Two parallel circuit boards in a power module are joined by four identical conductors, which also help to hold the upper board.

- Gap between the boards' facing surfaces: 48 mm.
- Each board is 2 mm thick, with a 4.3 mm hole on the conductor's axis and bare copper around it.
- An M4 x 8 screw with a 0.6 mm captive washer comes through each board.
- Current: 73 A continuous in the worst position.
- Plugging the module in pushes the upper board sideways with 150 N; assume that the four conductors take it alone.
- Two of them stand 13 mm apart with mains between them; stay within a 10 mm circle.
- It must be possible to hold the part against the screw's torque.
- 200,000 a year.

I make the post from copper, 7 mm across flats and 48 mm long. The hexagon gives a spanner its grip, and its 8.1 mm corners stay inside the 10 mm circle.

The section is 42.4 mm², so 73 A is 1.7 A/mm². The resistance is about 20 microohms and the loss 0.1 W. Current enters through the flat ends: outside the board's 4.3 mm hole 27.9 mm² remains, or 2.6 A/mm². Tin plating keeps these faces from tarnishing.

At 200,000 a year the blank is cold-headed from wire, then tapped. Each end has 7.5 mm of M4 thread in a 9.5 mm deep hollow. The screw reaches 5.4 mm in, so it clamps before it bottoms.

A quarter of the side load is 37.5 N. With both ends held, that bends the hollow end with 37.5 x 24 = 900 N mm, about 28 MPa, which headed copper bears easily.

CAD program (CadQuery, mm):

```python
"""Power post."""

import math

import cadquery as cq

POST_L = 48
POST_AF = 7
POST_THREAD = 7.5
POST_PILOT = 9.5

post = (
    cq.Workplane("XY")
    .polygon(6, POST_AF / math.cos(math.pi / 6))
    .extrude(POST_L)
    .faces("<Z")
    .workplane()
    .cboreHole(3.3, 4, POST_THREAD, POST_PILOT)
    .faces(">Z")
    .workplane()
    .cboreHole(3.3, 4, POST_THREAD, POST_PILOT)
)

result = post
```
